Please design the loop of a case's folding carrying handle. x runs along its pivot axis from the middle.

It turns in four bearings of 6.3 mm bore, each 6 mm long, at x = ±24 and ±47. The legs leave the housing at x = ±57, where its edges stop them at a right angle to the wall. The housing stands 6.3 mm out from the axis; the hand needs 30 mm beyond it. A soft grip, 14 mm thick and 86 mm long, goes around the crossbar. Folded, the loop hangs against the wall, with 85 mm free below the axis.

A return spring, 13 mm long and 6.4 mm inside, sits around the axis from x = -11.5 to 1.5. It must slip on after the loop is shaped. Its 1 mm wire end crosses the axis at x = 1 and has to turn with the loop.

Loads: 300 N outward on the grip, and 75 N on it against the stop. 10,000 a year.

The crossbar decides the thickness. With 300 N spread along the grip and legs 114 mm apart, it bends with at most 150 N x 35.5 mm = 5.3 N m. A 6 mm rod then sees 250 MPa, so I take S355; a 5 mm rod would reach 430 MPa and stay bent. The rod is bent cold and chromed.

The crossbar lies 52 mm from the axis, which leaves 38 mm for the fingers. Bends have a 7.5 mm radius on the centreline. They begin 0.5 mm inside the outer bearings, where the rod is still less than 0.02 mm off line.

Both rod ends turn back along the axis, one to x = 6.5 and the other to x = 20.5. The 14 mm gap lets the 13 mm spring in sideways, after which it slides onto the longer end. Each end still passes through two bearings.

The longer end has a slot 2.2 mm wide and 6.5 mm deep. The spring's wire lies across it, 5.5 mm in from the tip, and so turns with the loop.

The model, in FreeCAD:

```python
"""Handle loop."""

import FreeCAD as App
import Part
from FreeCAD import Vector

ROD, LOOP_W, LOOP_H, LOOP_R, ROD_ENDS = 6, 114, 52, 7.5, (6.5, 20.5)
FORK_W = 2.2
FORK_L = 6.5

x = LOOP_W / 2
Z = Vector(0, 0, 1)
path = Part.Wire([
    Part.makeLine(Vector(ROD_ENDS[0], 0, 0), Vector(-x + LOOP_R, 0, 0)),
    Part.makeCircle(LOOP_R, Vector(-x + LOOP_R, -LOOP_R, 0), Z, 90, 180),
    Part.makeLine(Vector(-x, -LOOP_R, 0), Vector(-x, -LOOP_H + LOOP_R, 0)),
    Part.makeCircle(LOOP_R, Vector(-x + LOOP_R, -LOOP_H + LOOP_R, 0), Z, 180, 270),
    Part.makeLine(Vector(-x + LOOP_R, -LOOP_H, 0), Vector(x - LOOP_R, -LOOP_H, 0)),
    Part.makeCircle(LOOP_R, Vector(x - LOOP_R, -LOOP_H + LOOP_R, 0), Z, 270, 360),
    Part.makeLine(Vector(x, -LOOP_H + LOOP_R, 0), Vector(x, -LOOP_R, 0)),
    Part.makeCircle(LOOP_R, Vector(x - LOOP_R, -LOOP_R, 0), Z, 0, 90),
    Part.makeLine(Vector(x - LOOP_R, 0, 0), Vector(ROD_ENDS[1], 0, 0)),
])
profile = Part.Wire([Part.makeCircle(ROD / 2, Vector(ROD_ENDS[0], 0, 0), Vector(1, 0, 0))])
loop = path.makePipeShell([profile], True, False, 1)
fork = Part.makeBox(
    2 * FORK_L, 2 * ROD, FORK_W, Vector(ROD_ENDS[0] - FORK_L, -ROD, -FORK_W / 2)
)

result = loop.cut(fork)
Part.show(result)
```
